The weapon for a 205 mm toy robot's hand, with a spare packed beside it. Datum: the face where the weapon seats on the hand, z = 0, blade upward; mm.

- The hand is an open C with a bore of 4.8 and a side mouth of 4.6. It springs over a round peg below z 0. The child pushes the peg in endways or clips it in from the side.
- Mass at most 5 g, since the arm holds it by friction alone.
- Length 85 to 110 overall, so that it looks large for the figure.
- A jagged, fantastic blade, alike from both sides, as either face may be seen.
- Children over 3 play with it: no sharp points or edges (EN 71-1). It will be dropped from 850 and bent by hand.
- 200,000 a year.

A flat weapon with two equal faces suits a simple two-part mould, with the parting through the blade's middle and no side cores. It is ABS, injection moulded in one piece and about 96 mm long.

The peg is 5 mm in diameter, 0.2 mm over the hand's bore, and 11 mm long. A solid peg would be much thicker than the blade and would sink, so it is fluted on both faces down to a 2.8 mm web.

Mass goes where the bending is. The outline is 1.5 mm thick, the blade 2.3, the spine 3.6 and the hilt 4.2 mm. These steps also give the relief. Round pits and a slot keep the thick hilt and spine from becoming solid lumps. The ringed handle below them is still one, 4.4 mm thick and 6 mm at its rings, so it will sink a little and cool last. Flutes like the peg's would cure that, but would take over a quarter of its bending strength just where the blade's lever is longest. It stays solid, as a sink there spoils no fit.

The jagged look comes from the outline, not from a ground edge. Its teeth are rounded by at least 0.6 mm and the tip by 1.2 mm, and the rim stays blunt all round.

CAD program (FreeCAD, mm):

```python
"""Sword."""

import math

import FreeCAD as App
import Part
from FreeCAD import Vector

PEG_D = 5
SWORD = [(-1, 8), (-4.5, 11.5, 5), (-5.6, 16, 5), (-5, 19.3), (-7.4, 19.6, 0.8), (-7.5, 22, 1), (-5.6, 25), (-7.2, 27, 0.6), (-6.5, 30.5),
         (-7.7, 32.5, 0.6), (-5.1, 37.5), (-7, 39, 0.6), (-7.6, 44.5, 10), (-7, 50, 0.6), (-2.6, 50, 2.6), (-2.3, 56.6, 3.2), (-8.5, 56.3, 4),
         (-13.6, 53.3, 1.1), (-9.5, 67.5, 20), (1, 75.7, 25), (10.5, 80.3, 20), (19.2, 86.2, 1.2), (16.9, 77.5), (17.5, 76, 1), (15, 71.5), (12.2, 62.8, 0.6),
         (10, 62.5), (9.5, 53), (16.6, 54.6, 0.8), (10.5, 47), (9.5, 41.5), (12.3, 41.2, 0.6), (7, 33.5), (14.3, 36.3, 0.8), (8.5, 28, 10), (5.2, 24.6),
         (8.7, 26, 2), (10.8, 19, 6), (8.2, 11, 4), (6, 8), (5, 1, 0.6), (0, 1)]
SWORD_BLADE = [(-3.5, 27), (-5, 32.5), (-3, 37.5), (-5.3, 44.5), (-5.2, 48.3), (-0.8, 49.5, 3), (-0.6, 58, 4), (-7, 58.5), (-0.8, 68, 20), (15, 77.8),
               (11, 64.2), (8.7, 63.5), (8.2, 52), (5.5, 36), (2, 27)]
SWORD_PANEL = [(-4.5, 59.6), (0, 67, 18), (14, 76.2), (10.6, 65.2), (5.5, 66, 6), (-2.5, 59.4)]
SWORD_SPINE = [(-6.6, 20.6), (-6.4, 22.6), (-3, 28.5, 8), (2.3, 35, 10), (4.6, 46, 12), (8.2, 52, 3), (13.4, 52.7), (9.5, 47.2), (8.6, 41), (9.8, 39.6),
               (5.6, 32.4), (10.8, 33.6), (7.5, 28.3, 8), (1.5, 23.5), (-3, 20.6)]
SWORD_HILT = [(-0.6, 8.6), (-3.9, 11.8, 4.5), (-5, 17, 5), (-2, 23, 6), (4.4, 24.2, 1.2), (5.2, 23.2), (8.3, 25.1, 1.6), (10.1, 19, 5.5), (7.6, 11.3, 3.6), (5.4, 8.6)]
SWORD_PITS = [((9.8, 50.3), 2), ((7, 45), 2.6), ((6.3, 40), 2.6), ((4.3, 35), 2.6), ((-1, 26.7), 3.2), ((-4.2, 23.5), 1.6)]
HILT_SLOT = [(-3.4, 17.6, 0.7), (0.5, 19, 4), (3.8, 23.4, 0.7), (-1.3, 22.2, 4)]
HILT_PITS = [((-2.5, 14.5), 2.4), ((7.4, 21.8), 2.4), ((5.2, 16), 5.6)]
SWORD_PEG_L = 11


def spot(axis, u, v, h):
    """The point at height h along an axis; u and v are the other two coordinates, in the order x, y, z."""
    return Vector(*{"x": (h, u, v), "y": (u, h, v), "z": (u, v, h)}[axis])


def slope(degrees):
    return math.tan(math.radians(degrees))


def rect(u0, u1, v0, v1):
    return [(u0, v0), (u1, v0), (u1, v1), (u0, v1)]


def corners(outline, inset):
    """Each corner (u, v, radius) of an outline drawn in by inset: start, middle and end of its round, its centre and its turn."""
    points = [complex(*p[:2]) for p in outline]
    hand = math.copysign(1, sum((a.conjugate() * b).imag for a, b in zip(points, points[1:] + points[:1])))
    found = []
    for k, p in enumerate(points):
        come, go = p - points[k - 1], points[(k + 1) % len(points)] - p
        come, go = come / abs(come), go / abs(go)
        turn = math.atan2((go / come).imag, (go / come).real)
        side = math.copysign(1, turn)
        p += 1j * hand * inset * (come + go) / (1 + math.cos(turn))
        r = outline[k][2] if len(outline[k]) > 2 else 0
        r = max(r - inset * hand * side, 0) if r else 0
        start = p - come * r * math.tan(abs(turn) / 2)
        centre = start + 1j * side * come * r
        found.append((start, centre + (start - centre) * complex(math.cos(turn / 2), math.sin(turn / 2)), p + go * r * math.tan(abs(turn) / 2), centre, turn))
    return found


def polygon(points):
    return Part.Face(Part.makePolygon(points + points[:1]))


def tiers(axis, outline, *levels):
    """A solid through copies of an outline, each level a (height, inset): flat flanks and conical corners."""
    deepest = [corners(outline, inset) for _, inset in levels]
    outline = [p if all(abs(ring[k][0] - ring[k][3]) > 0.05 for ring in deepest) else p[:2] for k, p in enumerate(outline)]
    rings = [[(*(spot(axis, p.real, p.imag, h) for p in c[:4]), c[4]) for c in corners(outline, inset)] for h, inset in levels]
    about, faces = spot(axis, 1, 0, 0).cross(spot(axis, 0, 1, 0)), []
    for low, high in zip(rings, rings[1:]):
        for k, (a, b) in enumerate(zip(low, high)):
            faces.append(polygon([low[k - 1][2], a[0], b[0], high[k - 1][2]]))
            if a[0] != a[2]:
                faces.append(Part.LineSegment(a[0], b[0]).toShape().revolve(a[3], about * math.copysign(1, a[4]), abs(math.degrees(a[4]))))
    for ring in (rings[0], rings[-1]):
        edges = []
        for k, c in enumerate(ring):
            edges.append(Part.LineSegment(ring[k - 1][2], c[0]).toShape())
            if c[0] != c[2]:
                edges.append(Part.Arc(*c[:3]).toShape())
        faces.append(Part.Face(Part.Wire(edges)))
    return Part.makeSolid(Part.makeShell(faces))


def turned(axis, centre, profile):
    """A (radius, height) profile revolved about a line along the axis."""
    section = polygon([spot(axis, centre[0] + r, centre[1], h) for r, h in profile])
    return section.revolve(spot(axis, *centre, 0), spot(axis, 0, 0, 1), 360)


def post(axis, centre, d, root, tip, draft, lead=0):
    """A round boss or core pin of diameter d at its root, with a chamfer at its tip."""
    r, way = d / 2 - abs(tip - root) * slope(draft), math.copysign(1, tip - root)
    return turned(axis, centre, [(0, root), (d / 2, root), *([(r, tip - way * lead), (r - lead, tip)] if lead else [(r, tip)]), (0, tip)])


def two_faced(outline, half, bevel):
    """A relief that stands out alike from both faces of a weapon."""
    return tiers("y", outline, (-half, bevel), (0, 0), (half, bevel))


def sunk(outline, floor, bevel=0.2):
    return [tiers("y", outline, (s * 4, 0), (s * floor, bevel)) for s in (-1, 1)]


def dimples(at, d, floor):
    return [post("y", at, d + 0.3, s * 4, s * floor, 4) for s in (-1, 1)]


def peg(length):
    """A 5 mm peg below the origin, fluted on both faces to keep its wall even."""
    # a quarter turn puts the seam of the round faces in a flute
    pin = post("z", (0, 0), PEG_D, 0.2, -length, 0, 0.5).rotated(Vector(0, 0, 0), Vector(0, 0, 1), 90)
    return pin.cut(sunk(rect(-0.65, 0.65, -length - 1, -1), 1.4, 0.1))


def make_sword():
    sword = two_faced(SWORD, 0.75, 0.2)
    sword = sword.fuse(two_faced(SWORD_BLADE, 1.15, 0.4))
    sword = sword.fuse(two_faced(SWORD_PANEL, 1.5, 0.3))
    sword = sword.fuse(two_faced(SWORD_SPINE, 1.8, 0.35))
    sword = sword.fuse(two_faced(SWORD_HILT, 2.1, 0.4)).removeSplitter()
    sword = sword.cut([pit for at, d in SWORD_PITS for pit in dimples(at, d, 1.3)] + [pit for at, d in HILT_PITS for pit in dimples(at, d, 1.4)])
    sword = sword.cut(sunk(HILT_SLOT, 1.4))
    sword = sword.fuse(turned("y", HILT_PITS[-1][0], [(0, -2), (1.7, -2), (2, 0), (1.7, 2), (0, 2)]))
    rings = [(r, 3.6 * k + z) for k in range(3) for r, z in ((2.2, 0), (3, 0.4), (3, 1.1), (2.2, 1.6))]
    sword = sword.fuse(turned("z", (0, 0), [(0, 0), (3, 0), *rings[2:], (2.2, 11.5), (0, 13)]))
    return sword.fuse(peg(SWORD_PEG_L)).removeSplitter()


result = make_sword()
Part.show(result)
```
